- Keeps the float of a low-oil switch from sliding off its guide, and sets the lowest point of its travel.
- Guide: a vertical brass rod with a groove 4.6 mm in diameter and 1.7 mm wide. Above the groove the rod is a 5.5 mm hexagon; below it, the same hexagon with its corners turned to 5.8 mm.
- Float: 24 mm outside, 7 mm bore, flat underside, about 4 g. It rests on the clip when the tank is low.
- The clip goes on from the side after the float, and comes off again for cleaning, by hand and without special pliers.
- It must stay on under machine vibration.
- Room: inside the float's 24 mm circle.
- Mineral oil, −5 to 40 °C.
- 1,500 a year, with no mould or press tool.

With only 0.04 N of float to carry, the clip's real task is to snap on and stay on. Acetal is springy and stands up to mineral oil. A flat shape can be laser cut from 1.5 mm sheet without a tool, and that thickness leaves 0.2 mm of play in the groove.

The disc is 16 mm across. It reaches 4.5 mm beyond the float's bore all round except at the mouth, so the float cannot slip past.

The hole is 4.52 mm, slightly tight on the 4.6 mm groove, which stops rattling. Its mouth is 3.9 mm wide, so each lobe must spring out 0.35 mm to pass the groove. That holds the clip against vibration. The mouth flares outward at 90°, which centres the clip as it is pushed on.

A disc this wide would be stiff behind the hole. A 1.5 mm slot therefore runs back from it and leaves a bridge of 1.9 mm that bends.

The part in OpenSCAD (millimetres):

```openscad
// Float clip.

$fn = 96;

CLIP_D = 16;
CLIP_T = 1.5;
CLIP_MOUTH = 3.9;
CLIP_GROOVE = 4.6;

module outline() {
    difference() {
        // rounded lobe tips
        offset(r = 2) offset(delta = -2)
            difference() {
                circle(d = CLIP_D);
                translate([CLIP_GROOVE / 8, 0])  // flared mouth
                    rotate(-45) square(CLIP_D);
            }
        translate([0, -CLIP_MOUTH / 2]) square([CLIP_D, CLIP_MOUTH]);
        circle(r = CLIP_GROOVE / 2 - 0.04);
        hull()  // lets the lobes spring
            for (x = [-CLIP_D / 8, -CLIP_D / 3])
                translate([x, 0]) circle(d = 1.5);
    }
}

linear_extrude(height = CLIP_T) outline();
```
